This is the top housing of a round hotel robot, 1,500 a year, seen and touched by guests. Heights are from the frame's top plate, radii from the robot's axis, bearings from the door side.

- **Plate:** M4 threads at radius 213, at ±60, ±100 and ±155 degrees.
- **Body shells:** they end 16 mm up on the axis and rise 0.048 mm per mm toward the rear. Their edge widens from radius 228.5 beside the door to 231.3 at the rear.
- **Door:** its top turns beneath the housing. It is a cone from radius 209 at −10 mm to radius 161 at +14 mm; its pivot reaches +25 mm.
- **Light band:** soft, peel-off, radius 207.4 to 226.1, with an LED tape and its lead underneath.
- **Inside:** a touchscreen 232 × 153 × 11 mm (lit area 217.6 × 136) that faces a guest standing at the door, an upward camera 42 mm across, two speakers and four microphones 35 mm apart.

No screws may show. The top may rise 107 mm, which makes the robot 950 mm tall.

Many fixings and openings in one visible skin call for injection moulding, in ABS, at 1,500 a year. The wall is 3.4 mm, measured upright.

The top is a low cone with a flat that slopes 11 degrees toward the guest. Its window is 219.4 × 140.4 mm, just larger than the lit area, with a bevelled edge. The housing peaks about 99 mm above the plate. Its foot is a circle of radius 229 that leans with the body shells' edge, so it reaches only 228.7 at the rear, where the shells stand 2.6 mm proud of it.

Screws are hidden under the light band. Six wells, 8.4 mm wide at the foot, run from its groove down to the plate, where a 3 mm floor takes each M4 head. A deeper channel in the groove holds the LED tape. The sprue also sits in this groove and is drilled out to 8 mm for the tape's lead, so it leaves no visible mark.

Underneath, the moulding stays 2.5 mm above the door's cone. Ten bosses take self-tapping screws for screen, camera and speakers. Their holes are 8.5 mm deep, which clears the screws, as these reach at most 8 mm in. Over the camera's two bosses that leaves 2.1 mm under the visible face; holes of 9.5 mm would leave 1.1 mm and might show there. Over the door, the front edge is cut back to radius 170.5. Small round holes serve speakers and microphones. Those of 3 mm are just four, one over each microphone, since any more would have nothing behind them and only let spills in.

CAD program (CadQuery, mm):

```python
"""Head cover. z counts from the floor, and the top plate's upper face is at z = 843. The door looks toward -y."""

from math import asin, atan, cos, degrees, hypot, radians, sin, sqrt, tan

import cadquery as cq

BASE_R = 250
WAIST_R, WAIST_Z, WAIST_ARC = 206, 545, 2100
WALL = 3
DRAFT, BLEND = 1, 2
SPRUE_HOLE = 8
RIM_FOOT, RIM_TOP, FASCIA = (229, 0, 860, 0.048), (230.5, 0, 873.5, 0.054), (151, -11, 915, 0.2)
HEAD_WALL = 3.4  # measured upright
BROW_R, BROW_AZ, BROW_CORNER = 170.5, 45.8, 22
BAND_RS = (207, 226.5)
BAND_AZ = 49
BAND_SEAT = 2.2
TAPE_RS, TAPE_SEAT, TAPE_HOLE_Y = (219, 225), 4.5, 217.5  # channel for the LED tape
WELL_D = 8.4
WELL_DRAFT = 0.7
WINDOW, BEVEL = (225, 146), 2.8  # frames the lit area of a 10.1 inch 16:10 panel
CAMERA_Y, CAMERA_D, CAMERA_Z = 109, 46, 926
GRILLE_RS, GRILLE_YS, GRILLE_D = range(161, 202, 8), range(-60, 61, 5), 2
MIC_Y, MIC_PITCH, PINHOLE_D = -129, 35, 3
PINHOLES = [((k - 1.5) * MIC_PITCH, MIC_Y) for k in range(4)]  # one over each microphone
HEAD_SCREW_R, HEAD_SCREW_AZS = 213, (60, 100, 155, -155, -100, -60)
SCREEN, SCREEN_BEND_YS, SCREEN_BOSS_X, SCREEN_BOSS_YS = (232, 153, 11), (-88, 70), 85, (-101, 83)
CAMERA_BOSS_X, SPEAKER_BOSS, SPEAKER_Z = 33, (150, 26), 880
DOOR_SET = 17
DOOR_GAP = 2.5
DOOR_ZS = (569, 832)
CROWN_SLOPE = 0.5
TOP_PLATE = (837, 6)
PLATE_TOP = sum(TOP_PLATE)
SIDES = (-1, 1)
FAR = 600
CLEAR = {2: 2.4, 3: 3.4, 4: 4.5, 5: 5.5, 6: 6.6, 8: 9}  # ISO 273 medium


def polar(r, az):
    return r * sin(radians(az)), -r * cos(radians(az))


def corners(x, y):
    return [(sx * x, sy * y) for sx in SIDES for sy in SIDES]


def pair(x, y):
    return [(sx * x, y) for sx in SIDES]


def radial(az):
    """The upright plane through the body's axis whose x runs outward at this bearing and whose y is up."""
    out = cq.Vector(*polar(1, az), 0)
    return cq.Plane(origin=(0, 0, 0), xDir=out, normal=out.cross(cq.Vector(0, 0, 1)))


def leaning(ring, drop=0):
    _, y, z, rise = ring
    return cq.Plane(origin=(0, y, z + rise * y - drop), xDir=(1, 0, 0), normal=(0, -rise, 1))


def waist_r(z):
    return WAIST_R + WAIST_ARC - sqrt(WAIST_ARC**2 - (z - WAIST_Z) ** 2)


DOOR_TOP_R = waist_r(DOOR_ZS[1]) - DOOR_SET
FASCIA_COS = cos(atan(FASCIA[3]))


def crown_z(r):
    return DOOR_ZS[1] + 1 + CROWN_SLOPE * (DOOR_TOP_R - r)


def screen_back_z(y):
    return FASCIA[2] + FASCIA[3] * y - HEAD_WALL - SCREEN[2] / FASCIA_COS


def turned(outline, start=180, sweep=360):
    """A closed outline of (r, z) revolved about z from the bearing start."""
    return cq.Workplane(radial(start)).polyline(outline).close().revolve(sweep, (0, 0, 0), (0, 1, 0))


def tube(inner_r, outer_r, z0, z1, start=180, sweep=360):
    return turned([(inner_r, z0), (outer_r, z0), (outer_r, z1), (inner_r, z1)], start, sweep)


def peg(x, y, z, d, length, draft=0):
    """A round peg that stands on the point and widens by its draft."""
    foot, up = cq.Vector(x, y, z), cq.Vector(0, 0, 1)
    if not draft:
        return cq.Solid.makeCylinder(d / 2, length, foot, up)
    return cq.Solid.makeCone(d / 2, d / 2 + length * tan(radians(draft)), length, foot, up)


def rounded(width, height, r):
    return cq.Sketch().rect(width, height).vertices().fillet(r)


def ring_loft(rings, drop=0):
    wires = [
        cq.Workplane(leaning(ring, drop)).transformed(rotate=(0, 0, -90)).circle(ring[0]).val()
        for ring in rings
    ]
    return cq.Workplane(obj=cq.Solid.makeLoft(wires, True))


def dome(drop=0):
    """All that lies more than drop under the head's top."""
    return ring_loft([(RIM_TOP[0], 0, 800, RIM_TOP[3]), RIM_TOP, FASCIA], drop)


def brow_notch(grow=0):
    """The cut-back over the door, with draft."""
    az = BROW_AZ - degrees(asin(BROW_CORNER / (BROW_R + BROW_CORNER)))  # bearing of the corner's centre
    cx, cy = polar(BROW_R + BROW_CORNER, az)

    def on_corner(bearing):
        dx, dy = polar(BROW_CORNER + grow, bearing)
        return cx + dx, cy + dy

    r = BROW_R - grow
    x0, y0 = polar(r, az)
    x1, y1 = on_corner((az + BROW_AZ + 270) / 2)
    x2, y2 = on_corner(BROW_AZ + 90)
    dx, dy = polar(FAR / 4, BROW_AZ)
    return (
        cq.Workplane("XY", origin=(0, 0, 900))
        .moveTo(-x0, y0)
        .threePointArc((0, -r), (x0, y0))
        .threePointArc((x1, y1), (x2, y2))
        .lineTo(x2 + dx, y2 + dy)
        .lineTo(0, -FAR)
        .lineTo(-x2 - dx, y2 + dy)
        .lineTo(-x2, y2)
        .threePointArc((-x1, y1), (-x0, y0))
        .close()
        .extrude(-80, taper=DRAFT)
    )


def head_form():
    """The head as a solid, with its edges blended, on the apron that drops behind the door's crown."""
    notch = brow_notch()
    top = dome().shells().val()

    def on_rim_or_brow(edge):
        p = edge.positionAt(0.5)
        return hypot(p.x, p.y) > BROW_R and top.distance(cq.Vertex.makeVertex(p.x, p.y, p.z)) < 0.01

    form = ring_loft([RIM_FOOT, RIM_TOP, FASCIA]).edges(">Z").fillet(3 * BLEND).cut(notch)
    form = form.edges().filter(on_rim_or_brow).fillet(BLEND)
    return form.union(tube(0, DOOR_TOP_R + DOOR_GAP, DOOR_ZS[1], RIM_FOOT[2] + 12).cut(notch))


def band_arc(inner_r, outer_r, az=BAND_AZ):
    return tube(inner_r, outer_r, 820, 960, az, 360 - 2 * az)


def head_pockets():
    """What is sunk into the head from outside."""
    sunk = band_arc(*BAND_RS).cut(dome(BAND_SEAT))
    sunk = sunk.union(band_arc(*TAPE_RS, BAND_AZ + 0.2).cut(dome(TAPE_SEAT)))
    for az in HEAD_SCREW_AZS:
        sunk = sunk.union(peg(*polar(HEAD_SCREW_R, az), PLATE_TOP + WALL, WELL_D, 70, WELL_DRAFT))
    sunk = sunk.union(peg(0, CAMERA_Y, CAMERA_Z, CAMERA_D - 1, 25, 2))
    window = (
        cq.Workplane(leaning(FASCIA))
        .workplane(offset=1)
        .placeSketch(rounded(WINDOW[0] + 2, WINDOW[1] + 2, 4.5))
        .extrude(-BEVEL - 1, taper=45)
    )
    return sunk.union(window)


HEAD_BOSSES = (
    [(x, y, screen_back_z(bend)) for y, bend in zip(SCREEN_BOSS_YS, SCREEN_BEND_YS) for x, _ in pair(SCREEN_BOSS_X, 0)]
    + [(x, y, CAMERA_Z) for x, y in pair(CAMERA_BOSS_X, CAMERA_Y)]
    + [(x, y, SPEAKER_Z) for x, y in corners(*SPEAKER_BOSS)]
)
GRILLE = [(sx * sqrt(r * r - y * y), y) for sx in SIDES for r in GRILLE_RS for y in GRILLE_YS]


def head_hollow():
    """The room inside the head, less the walls and bosses that stand in it."""
    hollow = (
        dome(HEAD_WALL)
        .intersect(turned([(0, 810), (RIM_FOOT[0] - 2.2, 810), (RIM_FOOT[0] - 4.2, 960), (0, 960)]))
        .cut(brow_notch(WALL))
        .cut(band_arc(BAND_RS[0] - 2.5, BASE_R, BAND_AZ - 0.7).cut(dome(BAND_SEAT + WALL)))
        .cut(band_arc(TAPE_RS[0] - 2.5, BASE_R, BAND_AZ - 0.5).cut(dome(TAPE_SEAT + WALL)))
        .cut(peg(0, CAMERA_Y, CAMERA_Z, CAMERA_D + 4, 25, 2))
    )
    for az in HEAD_SCREW_AZS:
        hollow = hollow.cut(peg(*polar(HEAD_SCREW_R, az), PLATE_TOP, WELL_D + 4.2, 70, WELL_DRAFT))
    for x, y, z in HEAD_BOSSES:
        hollow = hollow.cut(peg(x, y, z, 6.2, 50, DRAFT))
    return hollow


def make_head_cover():
    head = head_form().cut(head_hollow())
    r = DOOR_TOP_R + 2 * DOOR_GAP
    head = head.cut(turned([(0, 800), (r, 800), (r, crown_z(r) + DOOR_GAP), (150, crown_z(150) + DOOR_GAP), (0, crown_z(150) + DOOR_GAP)]))  # the crown's way
    head = head.cut(head_pockets())
    head = head.cut(
        cq.Workplane(leaning(FASCIA))
        .placeSketch(rounded(WINDOW[0] - 2 * BEVEL, WINDOW[1] - 2 * BEVEL, 3.5 - BEVEL))
        .extrude(-2 * WALL)
    )
    head = head.cut(
        cq.Workplane("XY", origin=(0, 0, PLATE_TOP))
        .pushPoints([polar(HEAD_SCREW_R, az) for az in HEAD_SCREW_AZS])
        .circle(CLEAR[4] / 2)
        .extrude(WALL)
    )
    head = head.cut(peg(0, TAPE_HOLE_Y, RIM_TOP[2], SPRUE_HOLE, 40))  # the drilled-out sprue lets the tape's lead through
    for x, y, z in HEAD_BOSSES:
        head = head.cut(peg(x, y, z, 2.4, 8.5, -0.5))  # the screws reach 8 in; over the camera's bosses 2.1 is left under the face
    grille = (
        cq.Workplane("XY", origin=(0, 0, RIM_TOP[2]))
        .pushPoints([cq.Location((x, y, 0), (0, 0, 1), 90) for x, y in GRILLE])
        .circle(GRILLE_D / 2)
        .extrude(60)
    )
    pinholes = (
        cq.Workplane("XY", origin=(0, 0, RIM_TOP[2]))
        .pushPoints(PINHOLES)
        .circle(PINHOLE_D / 2)
        .extrude(60)
    )
    return head.cut(grille).cut(pinholes)


result = make_head_cover()
```
